A finger must be able to free a syringe pump's pusher from its lead screw, and this part makes and breaks that link. It slides in an 11 mm bore across the screw; y is 0 at the screw's axis and the user is at -y. The screw is right-handed, 6.3 mm outside, 4.6 mm at the root, lead 1.27 mm, with a 0.35 mm flat crest, a 3° load flank and a 30° back flank. It runs along x, and its load flank faces +x, the way it drives the pusher. A 5.96 mm rod crosses the bore at y = -17.8. A 2 mm locking point enters it 1.4 mm from below at y = -9. At the rear, a 10.3 mm spring on the floor at y = 13.2 pushes forward with 15 N when 6.8 mm long. A button with an M4 thread 6.6 mm deep has its back at y = -26.9 and can be pressed 1.5 mm. The link carries 152 N, or 335 N in a stall, oiled, and must allow 0.4 mm of wear. Yearly need: 1,200.

Pressing moves the part rearward, so its thread has to sit on the rear side of the screw. I turn a phosphor bronze plunger, 10.95 mm across and 33.3 mm long, and thread it across its axis.

An opening 7.5 mm high then removes the thread in front and leaves 56° each way. With a thread bore of 4.8 mm the overlap is (6.3 - 4.8) / 2 = 0.75 mm at the middle. At the thread's ends, where the opening meets the bore at y = 1.75 and z = 1.64, it is √(3.15² - 1.64²) - 1.75 = 0.94 mm along y, so 1.5 mm of travel clears it. The 3° flank pushes the nut open with about 0.045 × 152 = 7 N, less than the spring's 15 N. In a stall it is 15 N, and friction in the bore must help.

The rod passes through a slot 6.6 mm wide. A 2.1 mm keyway takes the locking point, which stops the nut from turning or falling out. Both slots are 1.9 mm longer than their width: 1.5 for release and 0.4 for wear.

The rear end lies at y = 6.4 to give the spring its length. In front, a 5.5 mm M4 stud with a relief at its root lets the button seat flat.

The model, in CadQuery:

```python
"""Half nut. A plunger along y; its origin lies on the screw's axis."""

import math
import cadquery as cq

AXIS_H = 11.1  # rods and screw over the top of the pump's case, which the pusher clears by PUSHER_GAP
ROD_Y = 17.8
SCREW_D = 6.3
LEAD = 1.27
LOAD_FLANK, BACK_FLANK = 3, 30  # the steep load flank faces +x, the way the screw drives the nut, so the thrust lifts the nut with little force
CREST = 0.35  # the flat on top of the screw's thread
PUSHER_Y, PUSHER_H, PUSHER_GAP = (-27.4, 23.4), 38.1, 2
PUSHER_Z = (PUSHER_GAP - AXIS_H, PUSHER_GAP - AXIS_H + PUSHER_H)
NUT_BORE, NUT_PLAY = 11, 0.05
NUT_TRAVEL = 1.5
NUT_FOLLOW = 0.4  # the spring seats the nut on the screw, and it can follow so far as the thread, and the rings in the pusher that back the screw, wear
BUTTON_WELL_L = 2
NUT_Y = (PUSHER_Y[0] + BUTTON_WELL_L - NUT_TRAVEL, 6.4)
NUT_MINOR, NUT_MAJOR, NUT_BACKLASH = 4.8, 6.5, 0.04
NUT_RELIEF_D = 6.1  # beyond it the back flank is cut steep, and clears the screw's crest
NUT_OPENING_Y, NUT_OPENING_H, NUT_OPENING_R = (-5, 1.75), 7.5, 1.7  # leaves 56 degrees of thread each way on the rear side
NUT_SLOT_W = 6.6  # the front rod passes through
NUT_SLOT_L, NUT_SLOT_SHIFT = NUT_TRAVEL + NUT_FOLLOW, (NUT_FOLLOW - NUT_TRAVEL) / 2  # between the centres of that slot, and of the keyway
NUT_CHAMFER = 0.4
KEYING_L, KEYING_Y, KEYING_PLAY = 5, -9, 0.1  # the screw that keeps the half nut in and from turning
DOG_D = 2
KEYWAY_Z = PUSHER_Z[0] + KEYING_L + 0.5
NUT_STUD_L = 5.5
RELIEF_D, RELIEF_W = 3, 1.5  # behind an M4 stud
STUD_CHAMFER = 0.5


def flanks(d, play=0.0):
    """Where the thread's back flank and its load flank lie at that diameter, from the middle of its crest."""
    half, depth = (CREST + play) / 2, (SCREW_D - d) / 2
    return -half - depth * math.tan(math.radians(BACK_FLANK)), half + depth * math.tan(math.radians(LOAD_FLANK))


def nut_root():
    """Where the root of the half nut's groove begins and ends."""
    return flanks(NUT_RELIEF_D, NUT_BACKLASH)[0] + (NUT_MAJOR - NUT_RELIEF_D) / 2 * math.tan(math.radians(LOAD_FLANK)), flanks(NUT_MAJOR, NUT_BACKLASH)[1]


def thread_turn(minor, top, play=0.0):
    """One right-handed turn of the buttress thread about z, from +x; its load flank faces +z. top: its corners (diameter, z), from the back flank on."""
    foot = minor - 0.1
    corners = [(d / 2, z) for d, z in top] + [(foot / 2, z) for z in flanks(foot, play)[::-1]]
    helix = cq.Wire.makeHelix(LEAD, LEAD, foot / 2)
    return cq.Workplane("XZ").polyline(corners).close().sweep(cq.Workplane(obj=helix), isFrenet=True)


def stud_outline(length, z=0):
    """Half of an M4 stud that stands at that height, from its root to its tip."""
    return [(r, z + h) for r, h in ((RELIEF_D / 2, 0), (RELIEF_D / 2, RELIEF_W), (2, RELIEF_W), (2, length - STUD_CHAMFER), (2 - STUD_CHAMFER, length), (0, length))]


groove = thread_turn(NUT_MINOR, [(NUT_RELIEF_D, flanks(NUT_RELIEF_D, NUT_BACKLASH)[0]), *[(NUT_MAJOR, z) for z in nut_root()]], NUT_BACKLASH).val()
turns = math.ceil(NUT_BORE / 2 / LEAD)

nut = (
    cq.Workplane("ZX", origin=(0, NUT_Y[0], 0))
    .circle((NUT_BORE - NUT_PLAY) / 2)
    .extrude(NUT_Y[1] - NUT_Y[0])
    .edges("%CIRCLE")
    .chamfer(NUT_CHAMFER)
)

# the button's stud
stud = (
    cq.Workplane("XY")
    .polyline([(0, NUT_Y[0]), *[(r, NUT_Y[0] - h) for r, h in stud_outline(NUT_STUD_L)][::-1]])
    .close()
    .revolve(360, (0, 0, 0), (0, 1, 0))
)
nut = nut.union(stud)

bore = cq.Workplane("YZ").circle(NUT_MINOR / 2).extrude(NUT_BORE, both=True)
opening = (
    cq.Workplane("XY")
    .box(2 * NUT_BORE, NUT_OPENING_Y[1] - NUT_OPENING_Y[0], NUT_OPENING_H)
    .edges("|X")
    .fillet(NUT_OPENING_R)
    .translate((0, sum(NUT_OPENING_Y) / 2, 0))
)
rod_slot = (
    cq.Workplane("YZ")
    .center(NUT_SLOT_SHIFT - ROD_Y, 0)
    .slot2D(NUT_SLOT_L + NUT_SLOT_W, NUT_SLOT_W)
    .extrude(NUT_BORE, both=True)
)
nut = nut.cut(bore.union(opening)).cut(rod_slot)

grooves = [groove.moved(cq.Location((k * LEAD, 0, 0), (0, 90, 0))) for k in range(-turns - 1, turns + 1)]
nut = cq.Workplane(obj=nut.val().cut(*grooves))

keyway = (
    cq.Workplane("XY", origin=(0, KEYING_Y + NUT_SLOT_SHIFT, KEYWAY_Z))
    .slot2D(NUT_SLOT_L + DOG_D + KEYING_PLAY, DOG_D + KEYING_PLAY, 90)
    .extrude(-NUT_BORE)
)
result = nut.cut(keyway)
```
